- A fixed mask between a turning indicator drum and a clear dome. It leaves part of the drum visible from two opposite sides. One per valve, 3,000 a year.
- Heights from the box cover, on which it stands.
- Drum inside: 23.9 mm radius at its foot, which is 1.2 mm up, top at 29 mm, sides leaning in by 6°. It turns 90° and must not rub.
- Dome outside: inner radius 26.5 mm at the foot, 31.5 mm high inside, the same 6° lean.
- The dome has two opposite notches at its foot, 4.3 mm wide and 1.7 mm high, reaching out to 28.1 mm radius. They may be used to stop rotation.
- No load but its own weight; sunlight, -20 to 80 °C.

With almost no load, the shape follows the gap between drum and dome. It is an ABS moulding, a cup with a 1.5 mm wall and the same 6° lean, which doubles as draft. ABS softens at about 95 °C, so without load it keeps its shape at 80 °C.

The foot's outer radius is 26.2 mm, 0.3 mm inside the dome. Inside it is 24.7 mm, which leaves 0.7 mm to the drum. The height of 31.2 mm leaves 0.3 mm under the dome's top, and the ceiling clears the drum by 0.7 mm.

Two windows face each other, each spanning 96° at the foot and reaching up to the drum's top at 29 mm. They are open at the bottom and narrow by 3° a side upward. With the leaning wall, core and cavity can meet in them, so the mould needs no slides.

Two keys, 4 mm wide and 1.6 mm high, reach out to 27.5 mm and sit in the dome's notches. They keep the windows facing the right way without a screw.

The model, in CadQuery:

```python
"""Indicator shroud."""

import math
import cadquery as cq


def polar(radius, angle):
    return radius * math.cos(math.radians(angle)), radius * math.sin(math.radians(angle))


DOME_R = 29
DOME_H = 34
DOME_WALL = 2.5
DOME_TAPER = 6
VIEW_ANGLE, VIEW_TOP = 48, 29
SHROUD_WALL, KEY_W, KEY_H, KEY_L = 1.5, 4, 1.6, 1.3
SHROUD_R, SHROUD_H = DOME_R - DOME_WALL - 0.3, DOME_H - DOME_WALL - 0.3


def lean(height, angle):
    return abs(height) * math.tan(math.radians(angle))


def cup(radius, height, edge):
    return (
        cq.Workplane("XZ")
        .polyline([(0, 0), (radius, 0), (radius - lean(height, DOME_TAPER), height), (0, height)])
        .close()
        .revolve(360, (0, 0, 0), (0, 1, 0))
        .faces(">Z")
        .edges()
        .fillet(edge)
    )


def view_windows():
    half = polar(SHROUD_R, 90 - VIEW_ANGLE)[0]
    top = half - lean(VIEW_TOP, 3)
    return (
        cq.Workplane("XZ")
        .polyline([(-half, 0), (half, 0), (top, VIEW_TOP), (-top, VIEW_TOP)])
        .close()
        .extrude(DOME_R, both=True)
    )


# keys that lie in the dome's notches
keys = cq.Workplane("XY").box(2 * (SHROUD_R + KEY_L), KEY_W, KEY_H, centered=(True, True, False))

shroud = (
    cup(SHROUD_R, SHROUD_H, 2.5)
    .union(keys)
    .cut(cup(SHROUD_R - SHROUD_WALL, SHROUD_H - SHROUD_WALL, 1))
    .cut(view_windows())
)

result = shroud
```
